- Closes the battery bay of a toy controller from below, and is the base that it stands on.
- Datum: centre of the underside, z up, mm.
- Below: studs 4.86 across, 1.7 high, at x ±36 and ±44, y ±4, ±12, ±20 and ±28. In other builds, studs may sit anywhere on the 8 mm grid.
- Above: the tray's flange, 95.8 x 63.8, at z 18.2. The bay hangs from it to z 3.6, with ribs that fill 93.26 x 61.26 at the flange.
- Each end of the bay has a springy tongue, outer face at x ±46.0, with an eye 6 wide from z 5.6 to 9.6.
- Six AA cells, undersides at z 3.55 (3.45 for the thickest, 14.5 across), must not drop out.
- Behind: motors at x -48.1.
- A child opens it without tools. A hand presses down with 20 N.
- 80,000 a year.

A child must open it, yet it has to hold 140 g of cells. It is an ABS tub, injection moulded, with walls 1.3 mm thick and the flange's outline at its rim.

The floor is 3.2 mm, one plate high. Sockets for 12 x 8 studs are sunk 2.0 mm into it, so the controller fits anywhere on the grid, and 1.2 mm remains under the cells. Both long edges of the underside slope up by 1.6 mm.

A catch, 5 mm wide, on each end wall bites 0.5 mm into the tongue's eye. Its holding face slopes at 50 degrees, so a firm pull lets it go, at an estimated 13 N still to be tested. A shallower ramp above leads it in.

Under each catch a window in the floor lets the mould's steel form that face, so no slide is needed. Two notches in the rear rim, 12 mm wide and 1.6 mm deep, take a fingernail. On this car the motors stand 0.2 mm behind them, so no nail gets in until the controller is lifted off the car. If the cover stays behind on the studs, the bay is open already.

The part in build123d (millimetres):

```python
"""Battery cover."""

import math
from functools import cache
from build123d import *

PITCH = 8
PLATE = 3.2
GAP = 0.1
DRAFT = 0.5  # degrees on walls deeper than a plate
CLUTCH_D, CLUTCH_H = 4.8, 2.0  # the room that walls and tubes leave for a stud: 0.06 tight
TUBE_D, TUBE_BORE = PITCH * math.sqrt(2) - CLUTCH_D, 4.7  # the bore is 0.1 under the standard's, for a wall of 0.9
SLOPE = math.tan(math.radians(DRAFT))
BOX_L, BOX_W, BOX_WALL = 12 * PITCH - 2 * GAP, 8 * PITCH - 2 * GAP, 1.3
FLOOR_Z = PLATE
FLANGE_Z = 18.2
KEEL = 1.6
DECK_Y = 24
BAY_L = 89.6
RIB_T = 1.3
EYE_Z = (5.6, 9.6)
CATCH_W, CATCH_BITE, CATCH_RAMP, CATCH_LEAD_IN = 5, 0.5, 50, 30  # the cover's catches, which let go at about 13 N
NAIL_YS, NAIL_W, NAIL_H = (-13, 13), 12, 1.6  # notches for a fingernail in the cover's rear rim


def brick_of(x0, x1, y0, y1, z0, z1):
    """A plain box between these faces."""
    return Solid.make_box(abs(x1 - x0), abs(y1 - y0), abs(z1 - z0), Plane((min(x0, x1), min(y0, y1), min(z0, z1))))


def drafted(length, width, z0, z1, x=0, y=0, draft=DRAFT):
    """A box of that size at z0, which narrows by the draft toward z1."""
    less = 2 * abs(z1 - z0) * math.tan(math.radians(draft))
    return Solid.make_loft([Wire.make_rect(length - d, width - d, Plane((x, y, z))) for d, z in ((0, z0), (less, z1))], ruled=True)


@cache
def stud_room(nx, ny, bore=TUBE_BORE):
    """The hollow under a block of nx by ny studs: its walls and tubes grip the studs below."""
    with BuildSketch() as s:
        Rectangle((nx - 1) * PITCH + CLUTCH_D, (ny - 1) * PITCH + CLUTCH_D)
        with GridLocations(PITCH, PITCH, nx - 1, ny - 1):
            Circle(TUBE_D / 2, mode=Mode.SUBTRACT)
            Circle(bore / 2)
    return s.sketch


TONGUE_X = BAY_L / 2 + RIB_T - SLOPE * (FLANGE_Z - EYE_Z[0])  # the tongue's outer face, at the foot of its eye
CATCH_X, CATCH_ROOT = TONGUE_X - CATCH_BITE, BOX_L / 2 - BOX_WALL - SLOPE * (FLANGE_Z - EYE_Z[0])
CATCH_Z = EYE_Z[0] + 0.05 + CATCH_BITE / math.tan(math.radians(CATCH_RAMP))

with BuildPart() as p:
    add(drafted(BOX_L, BOX_W, FLANGE_Z, 0))
    add(drafted(BOX_L - 2 * BOX_WALL, BOX_W - 2 * BOX_WALL, FLANGE_Z, FLOOR_Z), mode=Mode.SUBTRACT)
    extrude(stud_room(12, 8), amount=CLUTCH_H, mode=Mode.SUBTRACT)
    with BuildSketch(Plane.YZ):  # the underside rises toward each side
        for side in (-1, 1):
            Polygon(*[(side * (DECK_Y + 3.4), 0), (side * BOX_W / 2, 0), (side * BOX_W / 2, KEEL)][::side], align=None)
    extrude(amount=BOX_L, both=True, mode=Mode.SUBTRACT)
    with BuildSketch(Plane.XZ):  # a catch on each end wall
        reach = CATCH_ROOT + GAP - CATCH_X
        below, above = (reach / math.tan(math.radians(angle)) for angle in (CATCH_RAMP, CATCH_LEAD_IN))
        catch = Polygon((CATCH_X, CATCH_Z), (CATCH_X + reach, CATCH_Z - below), (CATCH_X + reach, CATCH_Z + 0.6 + above), (CATCH_X, CATCH_Z + 0.6), align=None)
        mirror(catch, Plane.YZ)
    extrude(amount=CATCH_W / 2, both=True)
    for side in (-1, 1):  # and under it a window for the steel that forms it
        add(brick_of(side * CATCH_X, side * (CATCH_ROOT - 0.02), -CATCH_W / 2, CATCH_W / 2, 0, FLOOR_Z), mode=Mode.SUBTRACT)
    for y in NAIL_YS:
        add(drafted(4 * BOX_WALL, NAIL_W, FLANGE_Z, FLANGE_Z - NAIL_H, -BOX_L / 2, y, draft=10), mode=Mode.SUBTRACT)

result = p.part
```
